- Closes the free tip of a curved spring guide and gives a small sensor flag something to be screwed to.
- Guide: steel tube, 16 mm outside, 1.5 mm wall, cut square. Its end face is the datum.
- The guide's tip passes through an 18 mm hole and a coil spring, 21 mm inside, when the rake is assembled. Nothing may stand out beyond the tube.
- Flag: 2 mm sheet, flat on the plug's outer end, held by one M6 screw 10 mm long on the tube's axis.
- The joint to the tube must stand the screw's tightening and steady vibration.
- Wet soil. 100 a year.

The tube's wall is too thin to thread, so the tip needs a solid end. A turned plug of S235 bar welds readily to the tube and is zinc plated with it.

A spigot 12.7 mm in diameter and 5 mm long drops into the 13 mm bore and centres the plug for welding. The head has the tube's own 16 mm, so the finished tip still passes the 18 mm hole once the weld is dressed flush. The head is 3 mm thick, which keeps the weld away from the flag's seat.

Spigot and head together give 8 mm of M6 thread. The 10 mm screw goes through 2 mm of flag and uses all of it. The thread runs right through, so it can be tapped without a blind end. Half-millimetre chamfers lead the spigot in and break the outer edge.

The part in CadQuery (millimetres):

```python
"""Guide plug. Welded into the guide's tip, and tapped M6."""

import cadquery as cq

LEAD_IN = 0.5
GUIDE_D = 16
GUIDE_PLUG = (12.7, 5, 3)

spigot, length, head = GUIDE_PLUG
plug = (
    cq.Workplane("XY")
    .circle(spigot / 2)
    .extrude(-length)
    .union(cq.Workplane("XY").circle(GUIDE_D / 2).extrude(head))
    .faces("<Z or >Z")
    .edges()
    .chamfer(LEAD_IN)
    .faces(">Z")
    .workplane()
    .hole(6)
)

result = plug
```
